Users of a shaking incubator slide a loaded tray, 480 × 420 × 4.76 mm, onto a flat table from the front, and three of these parts steer it: one at each side and one as the stop at the rear. Measured from the table's middle, their working faces stand at 240.5 mm at the sides and 210.5 mm at the rear, the table ends at 252 and 222 mm, and M4 threads wait 320 mm apart on lines at 245.5 and 215.5 mm. On its way in the tray rides 3.3 mm up over two cones, may arrive a few millimetres off line and is pushed with about 24 N; afterwards all of it circles at 21.9 m/s² in air of up to 65 °C and is wiped with 70% ethanol. The yearly need is 1800.

The loads are small: a hand's push, and the bar's own 0.11 kg × 21.9 = 2.4 N on the orbit. What counts is a straight face that reaches high enough.

I saw the guide from 10 mm square aluminium bar, drill it, break its edges and anodise it. While the tray rides over the cones, its top is at 3.3 + 4.76 = 8.1 mm, so a 10 mm bar, whose face is straight up to 9.7 mm, still guides the whole edge. Ten millimetres also fits the 11.5 mm between working face and table edge.

Both ends are cut at 30° from square. The bar is 394 mm long on the tray's side and 405 mm on the outside, so a tray that comes in off line meets a slope instead of a square end. As the two ends mirror each other, one part serves left, right and rear. Plain cuts would leave sharp 60° corners on the outside, where a hand wipes the table. So the four upright edges are rounded to 0.5 mm, and the edges round the top and the underside are broken by 0.3 mm, all before the bar is anodised. The holes are only deburred, as their rims lie under the screws' heads and on the table.

Two 4.5 mm holes, 320 mm apart, take the M4 screws with a little room for setting the bar parallel.

The part in CadQuery (millimetres):

```python
"""Tray guide. Side rail or rear stop; the mitres lead the tray in.

The origin is the middle of the bar's underside, not of the table; the tray runs along the -Y face.
"""

import math
import cadquery as cq

CLEAR = {3: 3.4, 4: 4.5, 5: 5.5, 6: 6.6, 8: 9}
GUIDE_W, GUIDE_L, GUIDE_LEAD, GUIDE_HOLES = 10, 400, 30, (-160, 160)
CORNER_R, EDGE_BREAK = 0.5, 0.3  # upright edges, and those round top and underside: a hand wipes along them


def mitres(length, width, angle):
    """The plan of a bar with both ends mitred: length along its middle, the long side at +y."""
    more = width / 2 * math.tan(math.radians(angle))
    return [
        (more - length / 2, -width / 2),
        (length / 2 - more, -width / 2),
        (length / 2 + more, width / 2),
        (-length / 2 - more, width / 2),
    ]


guide = (
    cq.Workplane("XY")
    .polyline(mitres(GUIDE_L, GUIDE_W, GUIDE_LEAD))
    .close()
    .extrude(GUIDE_W)
    .edges("|Z")
    .fillet(CORNER_R)
    .faces("|Z")
    .edges()
    .chamfer(EDGE_BREAK)
    .faces(">Z")
    .workplane(origin=(0, 0, 0))
    .pushPoints([(x, 0) for x in GUIDE_HOLES])
    .hole(CLEAR[4])
)

result = guide
```
